- Inner half of one roller row in a 100 mm omni wheel. Two sit back to back, one turned over, with their rollers staggered by 20°.
- Datum: the wheel's axis and the plane of the roller pins, where a cover plate closes the row.
- Nine pins, 3 × 26 mm, lie tangent at 40.5 mm radius, at 20°, 60° and so on.
- Rollers are 19 mm across; with their washers they are 20.7 mm long. The two rows mustn't touch.
- Bolts on a 47.5 mm circle: M5 at 0°, 60° and so on, M4 at 30°, 90° and so on, where a wheel uses every other place.
- The wheel's bore is 27.5 mm.
- Load: 33 N from the floor on one roller, and 24 N along its pin.
- Only rollers may touch the floor.
- 6,000 a year; indoor use.

At 6,000 a year a mould pays, and glass-filled PA6 is stiff enough for thin spokes. I part the wheel in the pin plane, so each pin lies in half-round seats that draw straight out of the tool.

The body is 10 mm high from pins to back, which leaves 1 mm along the axle between the two rows. The rollers themselves stay 2 mm apart, as they overlap only toward their slimmer ends. Slots 21 mm wide take roller and washers, with a chamfer beside each seat to lead the washers in. The spokes end at 47.5 mm radius, clear of the floor.

Between two slots a spoke narrows to about 2.2 mm. There, 24 N along a pin, 8 mm further out, gives some 24 MPa, which the material bears.

Three pegs and three holes on the back fit the same moulding turned over and set the stagger, so one tool is enough. Three more pegs face the cover plate. Cored slots and holes keep the walls even, and the upright walls have 1° of draft.

CAD program (build123d, mm):

```python
"""Roller carrier."""

import math
from build123d import *

WHEEL_D = 100
ROLLERS = 9
ROLLER_D = 19
PIN_R = (WHEEL_D - ROLLER_D) / 2
PIN_D, PIN_L, PIN_PLAY, PIN_END_PLAY = 3, 26, 0.1, 0.6
SLOT_W, SLOT_R, SLOT_CORNER_R = 21, 30.5, 2.5
SLOT_LEAD_IN, SLOT_LEAD_L = 0.5, 9  # guides the washers in beside each pin seat
SPOKE_R, SPOKE_TIP_H, SPOKE_ROOT_R, SPOKE_EDGE_R = 47.5, 6, 33, 1
SPOKE_RIM, SPOKE_SINK = 1, 1.2
CARRIER_H = 10
BORE_D, BOLT_PCD = 27.5, 47.5
SCREW_POCKET, NUT_POCKET = (8.7, 5.4), (8.1, 6)  # the cover plate's hexagon pockets for M5, across flats and depth; not cut here
BOLT_POCKET = (7.2, 6)  # likewise for M4
DRAFT = 1
CORE_RINGS = [(17.6, 3.4), (27.2, 2.8)]  # the cored slots run from one radius to the other; the diameters are those of the cover plate's cored holes
SPOKE_CORE = (38.5, 2.4, 4)  # radius, diameter, depth
CARRIER_CORE_W, CARRIER_CORE_R, CARRIER_CORE_D = 3, 22.5, 2.6  # slots between the bolt holes, their start beside a peg, holes between them
SKIN = 2.5
PEG_D, PEG_L, PEG_PLAY = 3.7, 2.5, 0.15  # too thick for the cover plate's cored holes, so the halves meet one way only
PLATE_PEGS, BACK_PEGS = (15, 135, 255), (45, 165, 285)  # on the inner ring
CLEAR = {2.5: 2.7, 3: 3.4, 4: 4.4, 5: 5.4}  # clearance holes
UP = (Align.CENTER, Align.CENTER, Align.MIN)
FLIP = Rot(0, 180, 0)


def polar(r, angle, about=(0, 0)):
    return about[0] + r * math.cos(math.radians(angle)), about[1] + r * math.sin(math.radians(angle))


def slope(angle):
    return math.tan(math.radians(angle))


ROLLER_ANGLES = [(k + 0.5) * 360 / ROLLERS for k in range(ROLLERS)]
NUT_ANGLES, HEAD_ANGLES = range(0, 360, 120), range(60, 360, 120)  # three screws go in from each side, so one plate serves both
BOLT_ANGLES = range(30, 360, 60)
POCKETS = [(NUT_ANGLES, NUT_POCKET, CLEAR[5]), (HEAD_ANGLES, SCREW_POCKET, CLEAR[5]), (BOLT_ANGLES, BOLT_POCKET, CLEAR[4])]
CORE_ANGLES = range(15, 360, 30)


def half_section(points):
    """A half section (radius, z), to be revolved about Z."""
    with BuildSketch(Plane.XZ) as section:
        Polygon(*points, align=None)
    return section.sketch


def drafted_pocket(outline, top, depth):
    """What a mould's steel takes out, sunk from z = top; the outline is symmetric about x."""
    with BuildPart() as steel:
        extrude(outline, amount=depth, taper=DRAFT)
    return Pos(0, 0, top) * Rot(180, 0, 0) * steel.part


def spoked_disc(height):
    """Half a row of the wheel: a disc with nine roller slots, and a sunk triangle on each sloping spoke."""
    lean, half_pitch = slope(DRAFT), ROLLER_ANGLES[0]
    tip = (SPOKE_R, SPOKE_TIP_H)
    apex = (SLOT_W / 2 + lean * height + SPOKE_RIM) / math.sin(math.radians(half_pitch))
    far = SPOKE_R - SPOKE_RIM - SPOKE_EDGE_R / 2
    with BuildSketch() as triangle:
        Polygon((apex, 0), (far, -(far - apex) * slope(half_pitch)), (far, (far - apex) * slope(half_pitch)), align=None)
        fillet(triangle.vertices(), 0.4)
    with BuildPart() as sunk:
        add(drafted_pocket(triangle.sketch, height + 1, height + 3 - SPOKE_TIP_H))
        floor = half_section([(0, 0), (SPOKE_R, 0), (SPOKE_R, SPOKE_TIP_H - SPOKE_SINK), (SPOKE_ROOT_R, height - SPOKE_SINK), (0, height - SPOKE_SINK)])
        extrude(floor, amount=SLOT_W, both=True, mode=Mode.SUBTRACT)
    with BuildPart() as disc:
        with BuildSketch() as outline:
            Circle(SPOKE_R)
            with PolarLocations(SLOT_R, ROLLERS, start_angle=half_pitch):
                RectangleRounded(ROLLER_D + 5, SLOT_W, SLOT_CORNER_R, align=(Align.MIN, Align.CENTER), mode=Mode.SUBTRACT)
            fillet([v for v in outline.vertices() if math.hypot(v.X, v.Y) > PIN_R and abs(v.Y) > 1], SPOKE_EDGE_R)
        extrude(amount=height + 1, taper=DRAFT)
        with BuildSketch(Plane.XZ.rotated((0, 0, half_pitch))) as section:
            Polygon((BORE_D / 2 + lean * (height + 1), -1), (SPOKE_R + 0.2, -1), (SPOKE_R + 0.2, SPOKE_TIP_H), (SPOKE_ROOT_R, height), (BORE_D / 2, height), align=None)
            fillet(section.vertices().sort_by_distance(tip)[0], 1.5 * SPOKE_EDGE_R)
        revolve(axis=Axis.Z, mode=Mode.INTERSECT)
        with PolarLocations(0, ROLLERS):
            add(sunk.part, mode=Mode.SUBTRACT)
    return disc.part


def on_inner_ring(angles, z=0):
    return [(*polar(CORE_RINGS[0][0], a), z) for a in angles]


def peg(diameter, length):
    """A drafted peg with its lead-in, standing on z = 0; a larger one forms its hole."""
    r, end = diameter / 2, diameter / 2 - slope(DRAFT) * length
    with BuildPart() as pin:
        revolve(half_section([(0, 0), (r, 0), (end, length - 0.4), (end - 0.4, length), (0, length)]), Axis.Z)
    return pin.part


def spoke_cores():
    """What the mould's core forms in the spokes: half-round pin seats, the slots' lead-ins, and a hole that evens out the wall"""
    ring, d, depth = SPOKE_CORE
    with BuildPart() as cores:
        with PolarLocations(PIN_R, ROLLERS, start_angle=ROLLER_ANGLES[0]):
            Cylinder((PIN_D + PIN_PLAY) / 2, PIN_L + PIN_END_PLAY, rotation=(90, 0, 0))
        split(bisect_by=Plane.XY)
        with BuildSketch():
            with PolarLocations(PIN_R, ROLLERS, start_angle=ROLLER_ANGLES[0]):
                Rectangle(SLOT_LEAD_L, SLOT_W + 2 * SLOT_LEAD_IN)
        extrude(amount=1.5 * SLOT_LEAD_IN, taper=45)
        with PolarLocations(ring, ROLLERS):
            add(peg(d, depth))
    return cores.part


def bolt_hole(diameter, height):
    with BuildPart() as pin:
        Cone(diameter / 2 + slope(DRAFT) * height, diameter / 2, height, align=UP)
    return pin.part


def carrier_cores():
    """All that the core takes out of the carrier"""
    with BuildPart() as cores:
        add(spoke_cores())
        with BuildSketch():
            for a in CORE_ANGLES:
                inner, outer = CARRIER_CORE_R if a in PLATE_PEGS else CORE_RINGS[0][0], CORE_RINGS[1][0]
                with Locations(polar((inner + outer) / 2, a)):
                    SlotCenterToCenter(outer - inner, CARRIER_CORE_W, rotation=a)
            with PolarLocations(CORE_RINGS[0][0], 12):
                Circle(CARRIER_CORE_D / 2)
        extrude(amount=CARRIER_H - SKIN, taper=DRAFT)
        for angles, _, hole in POCKETS:
            with PolarLocations(BOLT_PCD / 2, len(angles), start_angle=angles[0]):
                add(bolt_hole(hole, CARRIER_H))
    return cores.part


with BuildPart() as carrier:
    add(spoked_disc(CARRIER_H))
    add(carrier_cores(), mode=Mode.SUBTRACT)
    with Locations(on_inner_ring(PLATE_PEGS)):
        add(FLIP * peg(PEG_D, PEG_L))
    with Locations(on_inner_ring(BACK_PEGS, CARRIER_H)):
        add(peg(PEG_D, PEG_L))
    with Locations(on_inner_ring(PLATE_PEGS, CARRIER_H)):  # for the other carrier's pegs, which set the stagger
        add(FLIP * peg(PEG_D + PEG_PLAY, CARRIER_H - SKIN), mode=Mode.SUBTRACT)

result = carrier.part
```
